The whole tailplane of our 20 g airplane swings as its elevator, 21 degrees each way. You design the piece at its front edge that joins it to the hinge. All sizes run from the hinge axis and the airplane's centre line.

The fixed tail block ends in a cross barrel, 3.1 mm in diameter and 8.6 mm wide, centred, with a 1.05 mm bore. A 1.0 mm steel pin, 16 mm long, turns in it and must be fast in your piece; it ends 6.05 mm to the right. On the left a control horn butts against you 6.05 mm from the centre; it is glued to the pin, to your piece and to the hoop.

The tailplane is a hoop of 0.5 mm carbon rod. Its two ends come in from left and right, 3.2 mm behind the hinge. A 0.5 mm spine runs aft on the centre line.

A stalled servo gives 11 mN m. Sideways play should stay under 0.5 mm. 5,000 a year.

The piece must hold pin, hoop and spine in one plane and keep the tailplane central. I use a fork whose cheeks stand 8.9 mm apart, so the 8.6 mm barrel has 0.15 mm on each side. The cheeks are 1.6 mm thick and end at 6.05 mm, where pin and horn want them.

Both cheeks are drilled and reamed in line to 0.99 mm. That light press holds the steel pin without splitting ABS. The servo's torque also comes in by the horn's glue on the left cheek and the hoop, so the press need not carry it alone. If one cheek took the full 11.3 N mm, its 1.6 x 2.2 mm section would see 8.8 MPa.

A cross tube of 2.6 mm joins the cheeks 3.2 mm behind the hinge and clears the barrel by 0.35 mm at every angle. Each hoop end is glued 4.85 mm deep in it. A stub aft takes the spine, 4.1 mm deep. All three sockets are 0.6 mm, which leaves 0.1 mm for glue, and have chamfered mouths.

It is moulded, with three slides for the sockets.

CAD program (FreeCAD, mm):

```python
"""Elevator carrier. From the hinge: a fork round the tail block with the pin pressed through it, a cross socket for both ends of the hoop and a socket for the spine."""

import FreeCAD as App
import Part
from FreeCAD import Vector

GLUE = 0.1  # play of a rod in its glued socket
REAMED = 0.02  # interference of a reamed plastic bore on a ground shaft; the pin's seat in ABS takes half of it
MOUTH = 0.3  # chamfer at the mouth of a bore, socket or seat
LEAD_IN = 0.2  # chamfer or step at an outer edge
END_PLAY = 0.15
TAIL_ROD = 0.5
PIN_D = 1.0
ELEVATOR_X = 205.5
TAILPLANE_X = 208.7
BEARING_W = 8.6
TAIL_SOCKET = 2.6
FORK_T = 1.6
FORK_EYE = 3.0
SPINE_SOCKET_L = 5.5
SPINE_FROM = 1.4
FORK_W = BEARING_W + 2 * END_PLAY + 2 * FORK_T


def rod(d, start, end, d_end=None):
    """A round bar or bore between two points."""
    run = Vector(end) - Vector(start)
    if d_end:
        return Part.makeCone(d / 2, d_end / 2, run.Length, Vector(start), run)
    return Part.makeCylinder(d / 2, run.Length, Vector(start), run)


def funnel(d, at, inward, depth=MOUTH):
    """The chamfer at the mouth of a bore."""
    return rod(d + 2 * depth, at, Vector(at) + Vector(inward).normalize() * depth, d)


def bore(part, d, mouth, end):
    part = part.cut(rod(d, mouth, end))
    return part.cut(funnel(d, mouth, Vector(end) - Vector(mouth)))


HINGE_TO_ROD = TAILPLANE_X - ELEVATOR_X
PIN_SEAT = PIN_D - REAMED / 2

cross = rod(TAIL_SOCKET, (HINGE_TO_ROD, -FORK_W / 2 - LEAD_IN, 0), (HINGE_TO_ROD, FORK_W / 2 + LEAD_IN, 0))
spine = rod(TAIL_SOCKET - GLUE / 2, (HINGE_TO_ROD, 0, 0), (HINGE_TO_ROD + SPINE_SOCKET_L, 0, 0))
carrier = cross.fuse(spine)
arm_h = TAIL_SOCKET - 2 * LEAD_IN
for y in (-FORK_W / 2, FORK_W / 2 - FORK_T):
    eye = rod(FORK_EYE, (0, y, 0), (0, y + FORK_T, 0))
    arm = Part.makeBox(HINGE_TO_ROD, FORK_T, arm_h, Vector(0, y, -arm_h / 2))
    carrier = carrier.fuse(eye.fuse(arm).removeSplitter())
carrier = carrier.removeSplitter()

carrier = bore(carrier, PIN_SEAT, (0, -FORK_W / 2, 0), (0, FORK_W / 2, 0))
for side in (1, -1):
    carrier = bore(carrier, TAIL_ROD + GLUE, (HINGE_TO_ROD, side * (FORK_W / 2 + LEAD_IN), 0), (HINGE_TO_ROD, side * SPINE_FROM, 0))
carrier = bore(carrier, TAIL_ROD + GLUE, (HINGE_TO_ROD + SPINE_SOCKET_L, 0, 0), (HINGE_TO_ROD + SPINE_FROM, 0, 0))

result = carrier.removeSplitter()
Part.show(result)
```
